A quadcopter's battery rides on its roof, held by two straps up to 20 mm wide, and at full thrust the 0.8 kg payload bears down with 49 N. The roof rests on 5 mm standoffs with M3 threads at (±15.25, -53), (±15.25, -27.5), (±15.25, 30) and (±11.5, 84.5), measured from the middle of the board stack with y towards the tail, and it also locates two upright camera plates, 2 mm thick and centred on x = ±11, by tabs 6.5 long at y = -65 and 7 long at y = -43, while battery lead and antenna leave at the tail. Needed are 3,000 a year at low cost for bench fitting; a flight issue in stronger laminate will use the same shape, and mass counts.

The longest loaded bay is 57.5 mm between standoffs under the battery. With all 49 N at its middle, the moment is 49 × 57.5 / 4 = 704 N mm. The section there keeps 23.3 mm of material, so 2 mm sheet sees 704 / (23.3 × 4/6) = 45 MPa. The bay behind, under the second strap, is 54.5 mm long but keeps only 16.1 mm at its middle. The same load there gives 49 × 54.5 / 4 = 668 N mm and 668 / (16.1 × 4/6) = 62 MPa, against some 100 MPa that phenolic laminate bears in bending.

That leaves room to save mass. Two crosses of struts, 2.2 mm wide, divide the middle into eight windows. The deck is 42.8 mm wide at the battery and 29 at the tail.

Strap slots are 2 mm wide, 37 long in front and 25 behind. The rail outside each front slot is only 2.4 mm wide, and 1.9 at its rear end, and is the weak spot in a hard landing.

Slots for the camera plates have relieved corners, so that square tabs seat. A notch 8 mm wide lets the leads out. The piece is phenolic laminate, drilled and routed: cheap, and for the bench only.

CAD program (FreeCAD, mm):

```python
"""Top plate."""

import math
import FreeCAD as App
import Part
from FreeCAD import Vector

PLATE_T = 2
SMALL_R = 1
LARGE_R = 3
BLEND_R = 10
M3_HOLE = 3.2
CROSS_STANDOFF = 20
POST_SPAN, TAIL_SPAN = 30.5, 23
NOSE_POST, FRONT_POST, REAR_POST = ((POST_SPAN / 2, y) for y in (-53, -27.5, 30))
TAIL_POST = (TAIL_SPAN / 2, 84.5)
EAR_R = 3.2
BODY_X = 14.5
NOSE_TIP, NOSE_BEVEL, BROW, BROW_R = -76.5, 4.5, -69, 5
TAIL_END = 87.7
TAIL_NOTCH_W, TAIL_NOTCH_AT = 8, 74.5
TIE_SLOT_AT, TIE_SLOT = (5.8, 84.3), (4, 1.6)  # for cable ties
DECK_X, DECK_FLARE, DECK_FROM, DECK_TO, DECK_TAPER = 21.4, -43, -16.5, 17.5, 46
STRAP_W = 2
STRAP_SLOTS = [((18, 1.5), 37), ((10.4, 64.4), 25)]  # centre, length
STRUT_W = 2.2
FRONT_CROSS, FRONT_CROSS_ANGLE = 0.7, 26.5
FRONT_BAY, FRONT_BAY_X, SIDE_BAY_X, BAY_END = -25.2, 8.2, 9, 19.7
REAR_CROSS, REAR_CROSS_ANGLE = 37.3, 39
REAR_BAY, REAR_BAY_X = 25.3, (10, 8)
KITE_X, KITE_END, KITE_END_X = 7.2, 65.5, 2
CAGE_X = CROSS_STANDOFF / 2
TAB_X = CAGE_X + PLATE_T / 2
TABS = [(-65, 6.5), (-43, 7)]  # centre, length
TAB_SLOT_W, TAB_PLAY, TAB_LEAD = 2.2, 0.05, 0.4
RELIEF_D = 1.8


def polar(length, angle):
    return Vector(length * math.cos(math.radians(angle)), length * math.sin(math.radians(angle)), 0)


def pair(*places):
    """Each place on both sides of the centre line."""
    return [Vector(side * x, y, 0) for x, y in places for side in (1, -1)]


def line(a, b):
    return Part.LineSegment(a, b).toShape()


def arc(a, b, c):
    return Part.Arc(a, b, c).toShape()


def prism(edges):
    """The full thickness of the plate within a closed outline."""
    return Part.Face(Part.Wire(edges)).extrude(Vector(0, 0, PLATE_T))


def corner(point, radius):
    return (point.x, point.y, radius)


def rounded(corners):
    """A prism within straight edges; each corner is (x, y, radius)."""
    points = [Vector(x, y, 0) for x, y, _ in corners]
    arcs = []
    for i, (_, _, radius) in enumerate(corners):
        point = points[i]
        back = (points[i - 1] - point).normalize()
        on = (points[(i + 1) % len(points)] - point).normalize()
        half_angle = back.getAngle(on) / 2
        reach = radius / math.tan(half_angle)
        middle = (back + on).normalize() * (radius / math.sin(half_angle) - radius)
        arcs.append((point + back * reach, point + middle, point + on * reach))
    edges = []
    for i, bend in enumerate(arcs):
        edges += [line(arcs[i - 1][2], bend[0]), arc(*bend)]
    return prism(edges)


def mirrored(half):
    """The corners of one side, followed by those of the other."""
    return half + [(-x, y, r) for x, y, r in reversed(half) if x]


def nose_corners():
    """The brow over the camera and the horn that carries a camera plate."""
    return [(CAGE_X, BROW, BROW_R), (CAGE_X, NOSE_TIP, TAB_LEAD), (CAGE_X + PLATE_T, NOSE_TIP, TAB_LEAD), (BODY_X, NOSE_TIP + NOSE_BEVEL, LARGE_R)]


def tail_corners():
    half = TAIL_NOTCH_W / 2
    return [(BODY_X, TAIL_END, LARGE_R), (half, TAIL_END, SMALL_R), (half, TAIL_NOTCH_AT, LARGE_R)]


def tab_slots():
    """Slots for the camera plates' tabs, with a relief at each corner."""
    slots = []
    relief_r = RELIEF_D / 2
    x, waist = PLATE_T / 2, TAB_SLOT_W / 2
    for y, length in TABS:
        end = length / 2 + TAB_PLAY
        relief_y = end - relief_r
        foot = relief_y - math.sqrt(relief_r ** 2 - (waist - x) ** 2)
        for centre in pair((TAB_X, y)):
            edges = []
            for way in (1, -1):
                a, b, c, d, e, f, g = (centre + Vector(px, py, 0) * way for px, py in [
                    (-x, end), (x, end), (x + relief_r, relief_y), (waist, foot),
                    (waist, -foot), (x + relief_r, -relief_y), (x, -end),
                ])
                edges += [line(a, b), arc(b, c, d), line(d, e), arc(e, f, g)]
            slots.append(prism(edges))
    return slots


def slot(centre, length, width):
    """A slot with round ends, lengthwise along the plate."""
    half = width / 2
    straight = length / 2 - half
    a, b, c, d = (centre + Vector(x, y, 0) for x, y in [(half, straight), (-half, straight), (-half, -straight), (half, -straight)])
    tip = Vector(0, length / 2, 0)
    return prism([arc(a, centre + tip, b), line(b, c), arc(c, centre - tip, d), line(d, a)])


def strut(centre, angle, x_side, y_side):
    """Two points on the edge of a crossed strut: in the window ahead or behind (x_side 0), or in the one at the side."""
    half = STRUT_W / 2
    apex = Vector(x_side * half / math.cos(math.radians(angle)), centre + (0 if x_side else y_side * half / math.sin(math.radians(angle))), 0)
    return apex, apex + polar(1, y_side * (90 - angle))


def at_x(edge, x):
    a, b = edge
    return a + (b - a) * ((x - a.x) / (b.x - a.x))


def at_y(edge, y):
    a, b = edge
    return a + (b - a) * ((y - a.y) / (b.y - a.y))


def truss_windows():
    """The eight windows that two crosses of struts leave in the top plate."""
    ahead, behind = (strut(FRONT_CROSS, FRONT_CROSS_ANGLE, 0, way) for way in (-1, 1))
    side = [strut(FRONT_CROSS, FRONT_CROSS_ANGLE, 1, way) for way in (-1, 1)]
    on_centre = [[ahead[0], at_x(ahead, FRONT_BAY_X), Vector(FRONT_BAY_X, FRONT_BAY, 0)], [behind[0], at_y(behind, BAY_END)]]
    at_side = [[side[0][0], at_x(side[0], SIDE_BAY_X), at_x(side[1], SIDE_BAY_X)]]
    ahead, behind = (strut(REAR_CROSS, REAR_CROSS_ANGLE, 0, way) for way in (-1, 1))
    side = [strut(REAR_CROSS, REAR_CROSS_ANGLE, 1, way) for way in (-1, 1)]
    on_centre += [[ahead[0], at_y(ahead, REAR_BAY)], [behind[0], at_x(behind, KITE_X), Vector(KITE_END_X, KITE_END, 0)]]
    at_side += [[side[0][0], *(at_x(edge, x) for edge, x in zip(side, REAR_BAY_X))]]
    windows = [rounded(mirrored([corner(p, SMALL_R) for p in half])) for half in on_centre]
    return windows + [rounded([(way * p.x, p.y, SMALL_R) for p in points]) for points in at_side for way in (1, -1)]


hip = REAR_POST[0] + EAR_R
plate = rounded(mirrored(nose_corners() + [
    (BODY_X, DECK_FLARE, BLEND_R), (DECK_X, DECK_FROM, BLEND_R), (DECK_X, DECK_TO, BLEND_R),
    (hip, REAR_POST[1] - EAR_R / 2, BLEND_R), (hip, REAR_POST[1] + EAR_R, BLEND_R), (BODY_X, DECK_TAPER, BLEND_R),
] + tail_corners()))

# ears around the nose posts, blended into the sides
ear = Part.makeCylinder(EAR_R, PLATE_T, Vector(-NOSE_POST[0], NOSE_POST[1], 0))
plate = plate.multiFuse([ear, ear.mirror(Vector(0, 0, 0), Vector(1, 0, 0))]).removeSplitter()
plate = plate.makeFillet(LARGE_R, [
    e for e in plate.Edges
    if abs(abs(e.CenterOfMass.x) - BODY_X) < 0.01 and abs(e.CenterOfMass.y - NOSE_POST[1]) < EAR_R
])

openings = truss_windows() + tab_slots()
for place, length in STRAP_SLOTS:
    openings += [slot(p, length, STRAP_W) for p in pair(place)]
openings += [slot(p, *TIE_SLOT) for p in pair(TIE_SLOT_AT)]
openings += [Part.makeCylinder(M3_HOLE / 2, PLATE_T, p) for p in pair(NOSE_POST, FRONT_POST, REAR_POST, TAIL_POST)]

result = plate.cut(openings)
Part.show(result)
```
